We need the rail that carries a pressure bottle along the side of a small underwater vehicle's frame. It runs level between two upright 316 tubes, 25 mm in diameter, whose axes are 278 mm apart.

The bottle's brackets are held by horizontal M6 bolts that cross the rail. Measured from the front upright's axis, the bolt stations are 38, 113 and 188 mm. On one side of the vehicle the first and last are used, on the other the last two. Each bolt runs in a steel sleeve 15.9 mm across.

The bottle weighs about 6 kg and hangs inboard. A 3 g knock pulls the rail sideways with 180 N, which may all come at mid-length. The vehicle dives to 300 m in fresh water, and its buoyancy must not change with depth. Two rails a year.

The rail is 25 x 3 mm 316 tube, the uprights' own size and steel, so it welds to them directly. It is sawn, then coped at both ends to a 25 mm circle. The cope's horns are cut off 6 mm short of the uprights' axes, because on equal tubes they would run out to feather edges.

Three 16 mm cross holes go through both walls, at 38, 113 and 188 mm. With all three in every rail, one part serves both sides. Two holes take sleeves; the third stays open and floods the tube, so only a few millilitres of air stay trapped and no wall sees 30 bar.

A 180 N pull at mid-span gives 180 x 278 / 4 = 12.5 N m. Counting a hole there as empty, about 230 mm³ of section modulus remains, so the stress is about 55 MPa, low for 316.

CAD program (build123d, mm):

```python
"""Side rail, along y, with z up.

y runs astern from a point 178 mm behind the front upright's axis, so a station is its y plus 178.
"""

from build123d import *

TUBE_D = 25
TUBE_WALL = 3
HORN = 6
FRONT_Y = -178
AFT_Y = 100
STATIONS = (-140, -65, 10)
SLEEVE_D = 16
RIGHT = (1, 0, 0)
UP = (0, 0, 1)


def at(origin, way=UP, across=None):
    """A place whose z axis points along way."""
    return Plane(origin=origin, z_dir=way, x_dir=across).location


cope_way = UP

with BuildPart() as tube:
    with BuildSketch(Plane.XZ.offset(HORN - AFT_Y)):
        Circle(TUBE_D / 2)
        Circle(TUBE_D / 2 - TUBE_WALL, mode=Mode.SUBTRACT)
    extrude(amount=AFT_Y - FRONT_Y - 2 * HORN)
    with Locations(*(at((0, y, 0), cope_way) for y in (FRONT_Y, AFT_Y))):
        Hole(TUBE_D / 2, TUBE_D)
    with Locations(*(at((0, y, 0), RIGHT) for y in STATIONS)):
        Hole(SLEEVE_D / 2, TUBE_D)

result = tube.part
```
